A folding crank handle is locked by a small sprung stud that slides in a lug of the crank's gear. Someone has to pull that stud back with two fingers, and this piece gives them something to hold. Datum is the lug's end face, which is 8.6 mm wide with a rounded top. The stud's stem comes out of its middle: 2.01 mm in diameter over a fine knurl, ending 2.1 mm from the face, which leans by 2 degrees. The pull is 1.8 mm long against a spring that reaches about 2.4 N. When released, the piece also stops the stud from sliding further into the lug. It turns with the crank close to the user's hand, so it should not overhang the lug or catch a sleeve. Indoor use, handled with damp fingers. 20,000 a year.

Fingers need a rim, and the lug allows 8.6 mm. A plain disc 8 mm in diameter stays inside that outline and still gives 3 mm of rim around the stem. It is 2 mm thick: enough edge to grip against 2.4 N, and thin enough for the stem to end flush with the outer face when the disc's edge meets the leaning lug.

The disc is stamped from DC01 strip, which is the cheapest way to make a flat round piece. The hole is reamed to 2 mm, so the 2.01 mm knurl bites when the disc is pressed on. No thread or rivet is needed for so small a pull. Being wider than the stud's hole, the disc meets the lug and stops the stud on its way in.

Tumbling takes off the burr that fingers would feel. Nickel plating keeps damp hands from rusting it.

The model, in OpenSCAD:

```openscad
// Catch knob.

$fn = 96;

knob_d = 8;
knob_h = 2;
hole_d = 2;
eps = 0.01;

module catch_knob() {
    difference() {
        cylinder(h = knob_h, d = knob_d);
        translate([0, 0, -eps])
            cylinder(h = knob_h + 2 * eps, d = hole_d);
    }
}

catch_knob();
```
